A 4.10/3.50-4 pneumatic tyre with tube sits on a split rim, and this is the outer half; it meets the inner half on the tyre's middle plane. Measured from that plane, the bead needs a seat growing from 97 mm across at 14 mm to 102 mm at 28 mm, and a flange beyond it. The hub offers a 23.9 mm spigot and six M6 threads on a 40 mm circle. The halves must stay joined when the wheel comes off, with room for six M5 fasteners on a 62 mm circle, and the tube's 8 mm valve stem must come out on this side. The tyre brings 190 N upward, 150 N sideways and up to 28 N m of drive. Wheels run wet, and 160 of these halves are needed a year.

The part is a round dish of even thickness, and 160 a year do not pay for press dies. I spin it from a 2 mm DC01 blank over one former, then drill it in a jig and powder coat it against the wet.

- **Profile.** A flat disc lies against the other half, a 45° cone leads out to the bead seat, and the edge flares to a flange about 131 mm across. The bends have 4 mm inside radius, which spinning forms easily.
- **Centre.** A 24.2 mm bore sits on the hub's spigot, with six 6.6 mm holes for the M6 screws. At 20 mm radius, 28 N m asks 233 N of each, which their clamping passes by friction.
- **Joining.** Six 5 mm holes take press-in studs, whose nuts go on behind the inner half.
- **Valve.** Its 8 mm hole is in the cone, so the stem points outward at 45°, where a pump reaches it.

CAD program (OpenSCAD, mm):

```openscad
// Rim half.

$fn = 180;
eps = 0.01;

RIM_T = 2;
HUB_D = 24;
WHEEL_BOLTS = 40;
RIM_STUDS = 62;
STUD = 5;
RIM_DISH = [[HUB_D / 2 + 0.1, RIM_T], [37, 2], [46, 11], [49, 30], [60, 33], [64, 37]];
VALVE_AT = [41.5, 6.5];
VALVE_D = 8;
CLEAR = 6.6;  // M6
RIM_BEND = 4;

function heading(a, b) = atan2(b.y - a.y, b.x - a.x);
function right_of(angle) = [sin(angle), -cos(angle)];
function reversed(points) = [for (i = [len(points) - 1 : -1 : 0]) points[i]];

// One face of the sheet, at that depth to the right of the path.
function sheet_face(path, t, radius, depth) =
    let (last = len(path) - 1)
    [
        path[0] + depth * right_of(heading(path[0], path[1])),
        for (i = [1 : last - 1])
            let (
                a = heading(path[i - 1], path[i]),
                b = heading(path[i], path[i + 1]),
                turn = sign(b - a),
                r = turn > 0 ? radius : radius + t,
                u = right_of(a),
                v = right_of(b),
                centre = path[i] - turn * r * (u + v) / (1 + u * v),
                steps = ceil(abs(b - a) * $fn / 360)
            )
            for (k = [0 : steps])
                centre + (turn * r + depth) * right_of(a + (b - a) * k / steps),
        path[last] + depth * right_of(heading(path[last - 1], path[last]))
    ];

// The section of sheet that lies to the right of a path, with that inside radius at each bend.
module bent(path, t, radius) {
    polygon(concat(
        sheet_face(path, t, radius, 0),
        reversed(sheet_face(path, t, radius, t))
    ));
}

module circle_of(r, count) {
    for (k = [0 : count - 1])
        rotate([0, 0, k * 360 / count])
            translate([r, 0, 0])
                children();
}

module rim_bores() {
    circle_of(WHEEL_BOLTS / 2, 6)
        translate([0, 0, -eps])
            cylinder(d = CLEAR, h = RIM_T + 2 * eps);
    circle_of(RIM_STUDS / 2, 6)
        translate([0, 0, -eps])
            cylinder(d = STUD, h = RIM_T + 2 * eps);
    // valve, square to the sloping wall
    translate([0, VALVE_AT.x, VALVE_AT.y])
        rotate([45, 0, 0])
            translate([0, 0, -RIM_T - 1])
                cylinder(d = VALVE_D, h = RIM_T + 2);
}

// Two, back to back, make the split rim of a 4.10/3.50-4 tyre. Flush studs in the
// outer one hold them together; their nuts are behind the wheel, which comes off whole.
module rim_half() {
    difference() {
        rotate_extrude()
            bent(RIM_DISH, RIM_T, RIM_BEND);
        rim_bores();
    }
}

rim_half();
```
